- Second pivot of a robot's tilting wrist, opposite its gear. A fast cross shaft runs through it to a mitre gear.
- Datum: wrist centre, z outward along the pivot.
- Wrist body: 33 mm bore, seat at z 24 in a 52 mm recess, four M3 threads on a 44 circle from 22.5°; an O-ring lies under the seat.
- Support bearing: 25 × 37 × 7, from z 34.5, pressed on and free to slide in the fixed cheek. The cheek's inner face is at z 33.5.
- Cross shaft: 6 mm, in two 13 × 5 bearings from z 20 (bonded) and z 38 (sliding, on a 1 mm wave spring); seal 11 × 4 just inside the spring. Its collar turns from z 43 outward.
- Worst side load on the support bearing: 42 Nm of forearm torque over a 66 mm span, 640 N.
- Grease on the inner side only.
- Yearly number: 500.

One small piece has to be a journal outside and a bearing housing inside, on the same axis. It's turned from C45 and ground on its three bearing seats. Steel expands with the bearing ring pressed on it, so the fit holds when the wrist warms up.

The journal is 25.006 mm, for a light press. With a 13 mm bore its wall is still 6 mm, and 640 N acting 3.5 mm from the shoulder bends it by under 2 MPa. Room sets its size, not strength.

A 28 mm shoulder stops the bearing's inner ring. The 51 mm flange is 4 mm thick and ends at z 28, so 3 mm screw heads clear the cheek at z 33.5. A 32.94 mm spigot centres it in the wrist.

Inside, the bonded bearing's seat is 13.02 mm and the sliding one's 13.01 mm. The seal's seat lies between them, so grease can't reach the outer end.

The part in build123d (millimetres):

```python
"""Trunnion."""

import math
from dataclasses import dataclass
from build123d import *

X, Y, Z, ORIGIN = Vector(1, 0, 0), Vector(0, 1, 0), Vector(0, 0, 1), Vector(0, 0, 0)
PITCH = {2: 0.4, 3: 0.5, 4: 0.7, 5: 0.8, 6: 1, 8: 1.25, 10: 1.5, 12: 1}  # ISO 261 coarse; M12 is fine
CLEAR = {2: 2.4, 3: 3.4, 4: 4.5, 5: 5.5, 6: 6.6, 8: 9}  # ISO 273 medium
BEARINGS = {"6806": (30, 33.8, 42, 7), "6805": (25, 28.8, 37, 7), "686": (6, 8.2, 13, 5)}  # with non-contact seals: bore, inner ring, outside, width
WAVE_SPRINGS = {"6805": (32.5, 36.5, 1.5, 2.8, 60), "686": (10.4, 12.7, 1, 1.7, 15)}  # bore, outside, fitted and free height, newtons
SLIP = 0.06
LEAD_IN = 0.5


@dataclass(frozen=True, eq=False)
class Holes:
    """Like holes, drilled at spots against the way out. kind: plain, tapped or reamed. head: a counterbore's diameter and depth."""

    spots: list
    out: Vector
    d: float
    depth: float
    kind: str = "plain"
    through: bool = False
    head: tuple = None

    @property
    def drill(self):
        return round({"tapped": self.d - PITCH.get(self.d, 0) + 0.01, "reamed": self.d - 0.2}.get(self.kind, self.d), 1)

    @property
    def drilled(self):
        """How deep the drill cuts its full diameter."""
        return self.depth + (0.5 if self.through else {"tapped": 3 * PITCH.get(self.d, 0), "reamed": 1}.get(self.kind, 0))


def circle_of(angles, diameter, centre=ORIGIN, axis=Z, first=0):
    """Points on a pitch circle, from a count or a list of angles. They run from x to y about z, x to z about y, and y to z about x."""
    u, v = (X, Y) if axis.Z else (X, Z) if axis.Y else (Y, Z)
    angles = [first + 360 * k / angles for k in range(angles)] if isinstance(angles, int) else angles
    return [Vector(centre) + (u * math.cos(math.radians(a)) + v * math.sin(math.radians(a))) * (diameter / 2) for a in angles]


JOURNAL = 25
JOURNAL_SEAT = JOURNAL + 0.006
BONDED, FLOATING = ({name: size[2] + play for name, size in BEARINGS.items()} for play in (0.02, 0.01))
SEAL_W = 4
SEAL_SEAT = SEAL_W + 1


def frame(at, out, across=None):
    """The place of a piece whose z points out, and whose x points across."""
    return Location(Plane(origin=at, x_dir=across or (Y if abs(out.X) > 0.99 else X - out * out.X), z_dir=out))


TRUNNION_Y, CHAMBER_D, TRUNNION_D, TRUNNION_CIRCLE = 24, 33, 51, 44
SPINDLE_SEAL = 11
MITRE_BACK = 20
CROSS_BEARINGS = (MITRE_BACK, 38)
SUPPORT_BEARING = 34.5
SPINDLE_BEARING_W = BEARINGS["686"][3]


def spindle_bore(bearings, proud=0):
    """From within: the seats of the bonded bearing, the shaft seal, the wave spring and the floating bearing."""
    (inner, outer), bonded, floating = bearings, BONDED["686"], FLOATING["686"]
    shoulder, spring = inner + SPINDLE_BEARING_W, outer - WAVE_SPRINGS["686"][2]
    return [(bonded, inner, 0.3), (bonded, shoulder), (SPINDLE_SEAL, shoulder), (SPINDLE_SEAL, shoulder + 0.5), (9.5, shoulder + 0.5), (9.5, spring - SEAL_SEAT),
            (SPINDLE_SEAL, spring - SEAL_SEAT), (SPINDLE_SEAL, spring, 0.2), (floating, spring), (floating, outer + SPINDLE_BEARING_W + proud, 0.3)]


TRUNNION = [(JOURNAL_SEAT, 43, LEAD_IN), (JOURNAL_SEAT, SUPPORT_BEARING), (28, SUPPORT_BEARING), (28, TRUNNION_Y + 4), (TRUNNION_D, TRUNNION_Y + 4, LEAD_IN),
            (TRUNNION_D, TRUNNION_Y, LEAD_IN), (CHAMBER_D - SLIP, TRUNNION_Y), (CHAMBER_D - SLIP, MITRE_BACK, LEAD_IN), *spindle_bore(CROSS_BEARINGS)]
TRUNNION_BOLTS = Holes(circle_of(4, TRUNNION_CIRCLE, Z * TRUNNION_Y, first=22.5), -Z, CLEAR[3], 4, through=True)


def corners(section):
    """The corners (radius, z) of a half section, with its chamfers cut."""
    points, out = [Vector(p[0] / 2, p[1]) for p in section], []
    for k, (here, given) in enumerate(zip(points, section)):
        near = [points[k - 1], points[(k + 1) % len(points)]]
        out += [here + (p - here).normalized() * given[2] for p in near] if len(given) > 2 else [here]
    return [(p.X, p.Y) for p in out]


def half(section):
    """The sketch of a half section, to revolve about z."""
    return Face(Wire.make_polygon([(r, 0, z) for r, z in corners(section)]))


def spun(section, at=ORIGIN, out=Z):
    return frame(at, out) * Solid.revolve(half(section), 360, Axis.Z)


def drill(*patterns):
    """Cuts patterns of holes into the piece that is being built."""
    for h in patterns:
        point = h.drill / 2 / math.tan(math.radians(59))
        mouth = [(0, 0.5), (h.head[0], 0.5), (h.head[0], -h.head[1]), (h.d, -h.head[1])] if h.head else [(0, 0.5), (h.d, 0.5)]
        core = [(h.drill, -h.depth), (h.drill, -h.drilled)] * (h.kind != "plain")
        end = [(h.d, -h.drilled), (0, -h.drilled)] if h.through else [(h.d, -h.depth), *core, (0, -h.drilled - point)]
        add([spun(mouth + end, p, h.out) for p in h.spots], mode=Mode.SUBTRACT)


with BuildPart() as part:
    revolve(half(TRUNNION), Axis.Z)
    drill(TRUNNION_BOLTS)

result = part.part
```
